This is the root of a force-feedback arm's upper link: it swings on an 8 mm axle, holds the arm's 10 mm tube in front and the 25 mm motor that drives it behind. From the arm's middle plane and the axle, in mm: the tube lies in the plane, pointing forward; the hub's two bearings (19 outside, 6 wide) occupy 1 to 7 and 29 to 35 to the right; a neighbouring lever's boss, 23 across, turns just left of the plane; the motor's axis is 68 behind, parallel to the axle, with a cap held by M3 screws 16 above and below it, 13 right of the plane. A fixed 8 mm pin, 20.4 from the axle, must stop the swing at both ends of 118 degrees, and a 40 N sideways push at the hand puts 16 N m on the bearings; one hub a year.

The tube belongs in a plane just 1 mm right of another lever's boss, and its left half would run into that boss. So the hub stays on the right, and its nose reaches across in front of that boss with 1.5 mm to spare, to take the tube in a glued socket 12.5 mm deep.

I mill it from 6061 and bore a bearing seat from each face. Both outer rings stand on the web between them. The hub is 34 mm wide, which puts the bearings 28 mm apart: 16 N m then loads each with about 570 N.

The stop pin fixes the lever's height. Over 118 degrees the flanks meet it 31 degrees from the lever's line, so the height is 2 x 20.4 x sin 31° - 8 = 13 mm. That leaves 1.5 mm of wall over the tube.

At the tail the lever widens to 39 mm. Just under half a bore there forms a saddle, so the cap's screws clamp the motor before the faces meet.

CAD program (FreeCAD, mm):

```python
"""Arm hub."""

import math
import FreeCAD as App
import Part
from FreeCAD import Vector

X = Vector(1, 0, 0)
Y = Vector(0, 1, 0)
BOTH = (-1, 1)
PITCH = {2: 0.4, 2.5: 0.45, 3: 0.5, 4: 0.7, 5: 0.8, 6: 1}
BEARINGS = {684: (4, 9, 4), 688: (8, 16, 5), 698: (8, 19, 6), 6000: (10, 26, 8), 6001: (12, 28, 8), 6901: (12, 24, 6)}
LEAD_IN = 0.4
SEAT_TIGHT = 0.01
CAPSTAN_D = 10
WIRE_GAP = 1
ARM_MOTOR_D = 25
DRUM_R = 62
MOTOR_CIRCLE = DRUM_R + WIRE_GAP + CAPSTAN_D / 2
ARM_T = 14
ARM_H = 13
TUBE_D = 10
ARM_BEARING = 698
WEB_LEDGE = 1.5
ARM_HUB_W = 34
LEVER_BOSS = 23
LEVER_GAP = 2
ARM_HUB_X = (LEVER_GAP + ARM_HUB_W) / 2
HUB_NOSE = 30
SOCKET_DEPTH = 12
SADDLE_W = 39
SADDLE_SCREW = 16
HUB_CLAMP_X = 13


def drill(part, points, way, d, depth, pointed=False):
    for p in points:
        part = part.cut(Part.makeCylinder(d / 2, depth, p, way))
        if pointed:
            part = part.cut(Part.makeCone(d / 2, 0, 0.3 * d, p + way * depth, way))
    return part


def tap(part, points, way, d, depth):
    """A blind thread, with its tap drill three pitches deeper."""
    part = drill(part, points, way, d - PITCH[d], depth + 3 * PITCH[d], pointed=True)
    return drill(part, points, way, d, depth)


def seat(part, point, way, d, depth, pointed=False):
    """A fitting bore, with a lead-in at its mouth."""
    part = drill(part, [point], way, d, depth, pointed)
    return part.cut(Part.makeCone(d / 2 + LEAD_IN, d / 2, LEAD_IN, point, way))


def housing(size, tight=SEAT_TIGHT):
    """The bore that grips a bearing's outer ring."""
    return round(BEARINGS[size][1] - tight, 2)


def block(xs, ys, zs):
    return Part.makeBox(xs[1] - xs[0], ys[1] - ys[0], zs[1] - zs[0], Vector(xs[0], ys[0], zs[0]))


def span(middle, size):
    return middle - size / 2, middle + size / 2


def twin_seat(part, size, middle, width):
    """A bearing seat in each face; both outer rings stand on the web between them."""
    for e in BOTH:
        part = seat(part, Vector(middle + e * width / 2, 0, 0), X * -e, housing(size), BEARINGS[size][2])
    return drill(part, [Vector(middle - width / 2, 0, 0)], X, BEARINGS[size][1] - 2 * WEB_LEDGE, width)


def motor_lever(nose, middle, width, clamp_x):
    """A lever on the shoulder axle, along y, with a saddle for the motor at its tail."""
    tail, half = 0.5 - MOTOR_CIRCLE, ARM_H / 2
    x = middle - width / 2
    boss = LEVER_BOSS / 2
    root = math.sqrt(boss**2 - half**2)

    tail_side = Part.makePolygon([Vector(x, y, z) for y, z in (
        (-root, half), (tail + 26, half), (tail + 14, SADDLE_W / 2), (tail, SADDLE_W / 2),
        (tail, -SADDLE_W / 2), (tail + 14, -SADDLE_W / 2), (tail + 26, -half), (-root, -half))])
    under = Part.Arc(Vector(x, -root, -half), Vector(x, 0, -boss), Vector(x, root, -half)).toShape()
    nose_side = Part.makePolygon([Vector(x, y, z) for y, z in (
        (root, -half), (nose, -half), (nose, half), (root, half))])
    over = Part.Arc(Vector(x, root, half), Vector(x, 0, boss), Vector(x, -root, half)).toShape()
    profile = Part.Wire(tail_side.Edges + [under] + nose_side.Edges + [over])
    lever = Part.Face(profile).extrude(X * width)

    corners = [e for e in lever.Edges
               if e.BoundBox.XLength > width / 2
               and abs(abs(e.CenterOfMass.z) - half) < 0.01
               and e.CenterOfMass.y < nose - 1]
    lever = lever.makeFillet(6.5, corners)
    lever = lever.cut(Part.makeCylinder(ARM_MOTOR_D / 2, width, Vector(x, -MOTOR_CIRCLE, 0), X))
    return tap(lever, [Vector(clamp_x, tail, e * SADDLE_SCREW) for e in BOTH], Y, 3, 8)


def tube_socket(part, y, way):
    return seat(part, Vector(0, y, 0), way, TUBE_D + 0.05, SOCKET_DEPTH + 0.5, pointed=True)


def make_arm_hub():
    """Its nose reaches across in front of the neighbouring lever's boss, to hold the tube in the arm's plane."""
    part = motor_lever(HUB_NOSE, ARM_HUB_X, ARM_HUB_W, HUB_CLAMP_X)
    part = part.fuse(block((-ARM_T / 2, LEVER_GAP / 2), (LEVER_BOSS / 2 + 1.5, HUB_NOSE), span(0, ARM_H)))
    part = part.removeSplitter()
    part = twin_seat(part, ARM_BEARING, ARM_HUB_X, ARM_HUB_W)
    return tube_socket(part, HUB_NOSE, Y * -1)


result = make_arm_hub()
Part.show(result)
```
